We need the lower half of an indoor toy quadcopter's hub and arms, 200,000 a year. Datum: centre line and floor; arms on x and y.
- Motors, 6 x 15 mm, shaft and 2 mm bush down: radius 29.4, front face z 18.1, thrust 0.13 N upward. The cans need air.
- ABS top half: meets you at z 29.6. Two latch loops beside each port at radius 22, sills z 28.3; two windows over each motor, sills z 32.8; four bosses with 1.1 pilots at (±8, ±12.9) about the 135° diagonal.
- Cell 27 x 20.5 x 7.5, the corners of its 315° end folded in by 2.2 along and 3.4 across, 2 mm foam on top; board 32.8 x 0.8, underside z 28.6.
- Ports, axis z 29.6: tubes at 135° and 315° (head 5.5 x 2.7 from radius 17.5), lamps at 45° and 225° (flange 3.8 from 20.4).
- Through the floor: 5 mm sleeve at 45° and 3.8 mm receiver at 225°, radius 13; 3.6 mm socket at 135°, radius 14.45.
- Guard ring: slots 1.6 wide at radius 36.2.
- Blades reach z 16, the propellers' hubs z 16.8 under the motors.

The motors, cell and board drop in from above, so an open tray parted at z 29.6 suits: injection-moulded ABS, straight pull, 0.9 mm walls, the cup's floor at z 18.8 to clear the blades by 2.8.

Each motor stands on a 0.8 mm floor in a 6.06 mm bore. Four crush ribs at 5.84 grip the 6 mm can, so the bore itself needn't be exact. Four windows at the pod's foot let air to the can.

Barbs beside the ports catch the loops, and two hooks on each pod rise into the windows above the motor. Screw wells at the four boss positions also carry the board. Fences and flat pads hold the pouch cell with 0.2 mm of play and no sharp point against it, and a pin clocks the board.

A pointed 1.5 mm peg on each arm's end takes the ring's slot with 0.05 mm on each flank. Half-round port seats trap the tube heads. A lamp's flange has a collar behind it only: that takes a push on the lens, and the lamp's leads, soldered to the board, take a pull.

The part in CadQuery (millimetres):

```python
"""Lower shell."""

import cadquery as cq
from math import hypot, radians, tan

HEIGHT = 40
WALL = 0.9
ARMS = (0, 90, 180, 270)
PORTS = (45, 135, 225, 315)
TUBE_ANGLE = 135  # the tubes, the cell and the board lie along this diagonal
MOTOR_R = 29.4
SEAM_Z = 29.6
PLAY = 0.15  # at latches and the lamps' flanges: more than the mouldings' 0.1
HUB_R = 17.9
ARM_W = 6
ARM_ROOT_R = 2.5
CAP_SILL_Z = 32.8
PORT_START = 16
PORT_END = 23.5
PORT_R = 3.35
PORT_BORE = 4.7
FLANGE_X, COLLAR_L, COLLAR_BORE, FLANGE_BORE, BELLY_R = 20.4, 0.9, 3.3, 4, 3.7
LOOP_L = 3
LOOP_IN = 3.4
LOOP_SILL = 28.3
BARB_L, BARB_CATCH = 1.3, 0.3
SEAM_STEP, BAND_Z, STUB_END = 0.1, 28.1, 37.6
CUP_Z, CUP_R, CUP_DRAFT, CUP_EDGE_R = 18.8, 17.4, 1, 1.2
POD_Z, POD_R, POD_NOSE_R, POD_NOSE_H = 17.3, 4.1, 3.4, 1
POD_WINDOW_W, POD_WINDOW_Z, POD_DRAFT = 2.7, 23, 0.9
POD_BORE, BORE_DRAFT, POD_FLOOR_T, POD_FLOOR_D, BUSH_HOLE = 6.06, 0.8, 0.8, 5.9, 2.4
SEAT_D, SEAT_L, CRUSH_RIB_W = 5.84, 7, 0.35  # the crests of four crush ribs grip each can, 0.16 tight
HOOK_W, HOOK_IN, HOOK_OUT, HOOK_CATCH, HOOK_TOP, HOOK_GAP = 2.4, 3.2, 3.95, 0.3, 33.9, 0.05  # two tapered hooks on each pod, 3.35 long to the catch, latch in its cap's windows with 3 % strain at a stiff root
EAR_X, EAR_L, EAR_W = 33.6, 1, 7.8
PEG_X = 36.2
PEG_D = 1.5
PEG_H = 2.2
VENT_D, VENTS = 1.2, ((4, 12.5), (3.7, 14.6))  # behind the fences, so that no pin reaches the pouch
PIP_D = 1
PIP_H = 0.3
ARM_PIP_R = 22
CLEAR_D = 1.6
HEAD_BORE = 3
SCREW_X, SCREW_Y, SCREW_SEAT_Z, BOSS_D, WELL_D = 8, 12.9, 27.1, 3, 4.6
CELL_L, CELL_W, CELL_H, CELL_X, CELL_PLAY = 27, 20.5, 7.5, -1.4, 0.2  # a 752025 pack at its largest, with protection circuit and tape
FENCE_T, FENCE_X, RIB_Y, PAD_W = 1.1, 2.7, 5.5, 4.4
BOARD_T = 0.8
BOARD_Z = 28.6
PIN_D = 1.4
PIN_AT = (14.5, -RIB_Y)
FLOOR_EYE_AT, RECEIVER_AT, JACK_AT = (0, -13), (0, 13), (14.45, 0)
SLEEVE_D = 5
JACK_D = 3.6
FLANGE_D = 3.8
FLANGE_T = 1
TUBE_HEAD_X, TUBE_HEAD_D, TUBE_HEAD_L, TUBE_PLAY = 17.5, 5.5, 2.7, 0.1  # the head lies between two collars of its port, free to turn
FLOOR_Z, BOARD_TOP = CUP_Z + WALL, BOARD_Z + BOARD_T
MOTOR_Z = POD_Z + POD_FLOOR_T
SCREW_SPOTS = [(a * SCREW_X, b * SCREW_Y) for a in (1, -1) for b in (1, -1)]
LOOP_X = PORT_END - LOOP_L / 2
SHOULDER_X = TUBE_HEAD_X + TUBE_HEAD_L + TUBE_PLAY


def level(z):
    return cq.Workplane("XY", origin=(0, 0, z))


def cone(r1, r2, height, at):
    """An upright cone that stands on this point."""
    return cq.Workplane(obj=cq.Solid.makeCone(r1, r2, height, cq.Vector(*at)))


def turn(body, angle):
    return body.rotate((0, 0, 0), (0, 0, 1), angle)


def around(body, r, angles=ARMS):
    """Copies of a body, moved out to this radius and turned to each angle."""
    copies = cq.Workplane("XY")
    for angle in angles:
        copies = copies.union(turn(body.translate((r, 0, 0)), angle))
    return copies


def star(inset, reach, z, height):
    """The hub with its four arms."""
    return (
        level(z).circle(HUB_R - inset).extrude(height)
        .union(level(z).rect(2 * reach, ARM_W - 2 * inset).extrude(height))
        .union(level(z).rect(ARM_W - 2 * inset, 2 * reach).extrude(height))
        .edges("|Z")
        .filter(lambda e: hypot(e.Center().x, e.Center().y) < HUB_R + 1)
        .fillet(ARM_ROOT_R + inset)
    )


def ports(lamp, tube):
    """Stepped half-rounds below the seam, each step given by its start and diameter."""
    bodies = cq.Workplane("XY")
    for angle, steps in zip(PORTS, (lamp, tube) * 2):
        outline = [(x, d / 2) for (x0, d), (x1, _) in zip(steps, steps[1:]) for x in (x0, x1)]
        body = (
            level(SEAM_Z)
            .polyline([(steps[0][0], 0), (steps[-1][0], 0), *outline[::-1]])
            .close()
            .revolve(180, (0, 0, 0), (-1, 0, 0))
        )
        bodies = bodies.union(turn(body, angle))
    return bodies


def port_bores():
    """A lamp's port has a collar behind the flange and a seat round it; a tube's port has a collar at each end of the tube's head."""
    lamp = [(PORT_START - 1, PORT_BORE), (FLANGE_X - PLAY - COLLAR_L, COLLAR_BORE), (FLANGE_X - PLAY, FLANGE_BORE), (FLANGE_X + FLANGE_T, PORT_BORE), (PORT_END + 2, 0)]
    tube = [(PORT_START - 1, COLLAR_BORE), (TUBE_HEAD_X - TUBE_PLAY, TUBE_HEAD_D + TUBE_PLAY), (SHOULDER_X, PORT_BORE), (PORT_END + 2, 0)]
    return ports(lamp, tube)


def lower_room():
    """The hollow of the lower shell: cup, wire channels, motor bores and port bores."""
    apex = (SEAT_D - CRUSH_RIB_W) / 2
    crush_rib = (  # its sloping top leads the can in
        cq.Workplane("XZ")
        .polyline([(SEAT_D / 2, MOTOR_Z), (POD_NOSE_R, MOTOR_Z), (POD_NOSE_R, MOTOR_Z + SEAT_L + 2), (SEAT_D / 2, MOTOR_Z + SEAT_L)])
        .close()
        .extrude(1, both=True)
        .intersect(
            level(MOTOR_Z)
            .polyline([(apex, 0), (apex + 2, -2), (apex + 2, 2)])
            .close()
            .extrude(SEAT_L + 2, taper=0.8)
        )
    )
    r = POD_BORE / 2
    mouth = r + (SEAM_Z - MOTOR_Z) * tan(radians(BORE_DRAFT))
    pod_bore = (
        cq.Workplane("XZ")
        .polyline([(0, MOTOR_Z), (r, MOTOR_Z), (mouth, SEAM_Z - 0.4), (mouth + 0.2, SEAM_Z), (0, SEAM_Z)])
        .close()
        .revolve(360, (0, 0, 0), (0, 1, 0))
        .cut(around(crush_rib, 0, PORTS))
    )
    return (
        cone(CUP_R - WALL, CUP_R - WALL + (SEAM_Z - FLOOR_Z) * tan(radians(CUP_DRAFT)), SEAM_Z - FLOOR_Z, (0, 0, FLOOR_Z))
        .faces("<Z").edges().chamfer(CUP_EDGE_R - WALL)
        .union(star(WALL + SEAM_STEP, MOTOR_R, BAND_Z + WALL, SEAM_Z - BAND_Z - WALL))
        .union(around(pod_bore, MOTOR_R))
        .union(port_bores())
    )


def lower_openings():
    """Four windows at the foot of each pod."""
    slot = level(POD_Z - 1).rect(2 * POD_R + 2, POD_WINDOW_W).extrude(POD_WINDOW_Z - POD_Z + 1, taper=POD_DRAFT)
    windows = slot.union(turn(slot, 90)).cut(level(POD_Z - 1).circle(POD_FLOOR_D / 2).extrude(POD_WINDOW_Z))
    return around(windows, MOTOR_R)


def head_well(depth):
    """The well for a screw's head below z = 0, and its clearance hole above."""
    return (
        cone(HEAD_BORE / 2 + depth * tan(radians(0.6)), HEAD_BORE / 2, depth, (0, 0, -depth))
        .union(level(0).circle(CLEAR_D / 2).extrude(2))
    )


cup = (
    cone(CUP_R, CUP_R + (SEAM_Z - CUP_Z) * tan(radians(CUP_DRAFT)), SEAM_Z - CUP_Z, (0, 0, CUP_Z))
    .faces("<Z").edges().fillet(CUP_EDGE_R)
)

foot = POD_R - (SEAM_Z - POD_Z - POD_NOSE_H) * tan(radians(POD_DRAFT))
low = HOOK_OUT - (SEAM_Z - POD_Z) * tan(radians(POD_DRAFT))
pod = (
    cq.Workplane("XZ")
    .polyline([(0, POD_Z), (POD_NOSE_R, POD_Z), (foot, POD_Z + POD_NOSE_H), (POD_R, SEAM_Z), (0, SEAM_Z)])
    .close()
    .revolve(360, (0, 0, 0), (0, 1, 0))
    .intersect(  # a flat under each hook lets the mould reach it
        cq.Workplane("YZ")
        .polyline([(-low, POD_Z), (low, POD_Z), (HOOK_OUT, SEAM_Z), (-HOOK_OUT, SEAM_Z)])
        .close()
        .extrude(POD_R + 1, both=True)
    )
)

tip, heel = HOOK_OUT + HOOK_GAP + HOOK_CATCH, CAP_SILL_Z + PLAY
hook = (
    cq.Workplane("XZ")
    .polyline([(HOOK_IN, SEAM_Z - 0.6), (HOOK_OUT - 0.1, SEAM_Z - 0.6), (HOOK_OUT, SEAM_Z), (HOOK_OUT + 0.04, heel), (tip, heel), (tip, heel + 0.25), (HOOK_OUT, HOOK_TOP), (HOOK_IN + 0.15, HOOK_TOP)])
    .close()
    .extrude(HOOK_W / 2, both=True)
    .intersect(level(SEAM_Z - 0.6).rect(4 * POD_R, HOOK_W).extrude(HOOK_TOP - SEAM_Z + 1, taper=1))
)

root, tip, heel = PORT_BORE / 2 + 0.3, LOOP_IN + BARB_CATCH, LOOP_SILL + PLAY
barb = (
    cq.Workplane("XZ")
    .polyline([(root, heel), (tip, heel), (tip, heel + 0.3), (PORT_R - 0.05, SEAM_Z), (root, SEAM_Z)])
    .close()
    .extrude(BARB_L / 2, both=True)
)

# Fittings: screw wells, the cell's bay, and the pin that clocks the board
foot = FLOOR_Z - WALL / 2
fittings = cq.Workplane("XY")
for x, y in SCREW_SPOTS:
    fittings = fittings.union(cone(WELL_D / 2 + 0.1, WELL_D / 2, BOARD_Z - foot, (x, y, foot)))
fence = (  # flat pads take the pouch's end
    level(foot)
    .polyline([
        (0, -PAD_W / 2), (FENCE_T, -PAD_W / 2), (FENCE_T, -FENCE_T / 2), (5, -FENCE_T / 2),
        (5, FENCE_T / 2), (FENCE_T, FENCE_T / 2), (FENCE_T, PAD_W / 2), (0, PAD_W / 2),
    ])
    .close()
    .extrude(BOARD_Z - foot, taper=0.6)
)
for way in (1, -1):
    fittings = fittings.union(fence.translate((CELL_X + CELL_L / 2 + CELL_PLAY, way * RIB_Y, 0)))
fittings = (
    fittings
    .union(
        level(foot)
        .center(CELL_X - CELL_L / 2 - CELL_PLAY - 3 / 2, 0)
        .rect(3, FENCE_T)
        .extrude(BOARD_Z - foot, taper=0.6)
    )
    .union(
        level(foot)
        .rarray(FENCE_X + SCREW_X - BOSS_D / 2, CELL_W + 2 * CELL_PLAY + FENCE_T, 2, 2)
        .rect(SCREW_X - BOSS_D / 2 - FENCE_X, FENCE_T)
        .extrude(CELL_H + WALL / 2, taper=0.6)
    )
    .union(cone(PIN_D / 2 + 0.1, PIN_D / 2, BOARD_TOP - foot, (*PIN_AT, foot)))
    .union(cone(PIN_D / 2, PIN_D / 2 - 0.3, 0.5, (*PIN_AT, BOARD_TOP)))
    .intersect(level(CUP_Z).circle(CUP_R - WALL / 2).extrude(HEIGHT))
)

shell = (
    star(SEAM_STEP, STUB_END, BAND_Z, SEAM_Z - BAND_Z)
    .faces("<Z").edges().chamfer(0.3)
    .union(cup)
    .union(around(pod, MOTOR_R))
    .union(around(level(BAND_Z).rect(EAR_L, EAR_W).extrude(SEAM_Z - BAND_Z), EAR_X))
)

# Port bottoms and their barbs
shell = shell.union(
    ports(
        [(PORT_START, 2 * PORT_R), (PORT_END, 0)],
        [(PORT_START, 2 * BELLY_R), (SHOULDER_X + TUBE_PLAY, 2 * PORT_R), (PORT_END, 0)],  # a belly round each tube's head
    )
).union(around(around(barb, 0, (90, 270)), LOOP_X, PORTS))

peg = (
    level(SEAM_Z).circle(PEG_D / 2).extrude(PEG_H - 0.8)
    .union(cone(PEG_D / 2, PEG_D / 2 - 0.4, 0.8, (0, 0, SEAM_Z + PEG_H - 0.8)))
)
pip = cone(PIP_D / 2 - 0.1, PIP_D / 2, PIP_H, (0, 0, BAND_Z - PIP_H))
shell = (
    shell
    .cut(lower_room())
    .union(around(around(hook, 0, (90, 270)), MOTOR_R))
    .union(turn(fittings, TUBE_ANGLE))
    .union(around(peg, PEG_X))
    .union(around(pip, ARM_PIP_R, ARMS[1::2]))
    .cut(lower_openings())
    .cut(around(level(POD_Z).circle(BUSH_HOLE / 2).extrude(MOTOR_Z - POD_Z), MOTOR_R))
)

# The floor: screw wells, vents, and holes for the sleeve, the receiver and the charge socket
well = head_well(SCREW_SEAT_Z - CUP_Z)
for x, y in SCREW_SPOTS:
    shell = shell.cut(turn(well.translate((x, y, SCREW_SEAT_Z)), TUBE_ANGLE))
holes = (
    level(CUP_Z)
    .pushPoints([(a * x, b * y) for x, y in VENTS for a in (1, -1) for b in (1, -1)])
    .circle(VENT_D / 2)
    .extrude(WALL)
)
for spot, d in ((FLOOR_EYE_AT, SLEEVE_D), (RECEIVER_AT, FLANGE_D), (JACK_AT, JACK_D)):
    holes = holes.union(level(CUP_Z).center(*spot).circle(d / 2 + 0.1).extrude(WALL))
shell = shell.cut(turn(holes, TUBE_ANGLE))

result = shell
```
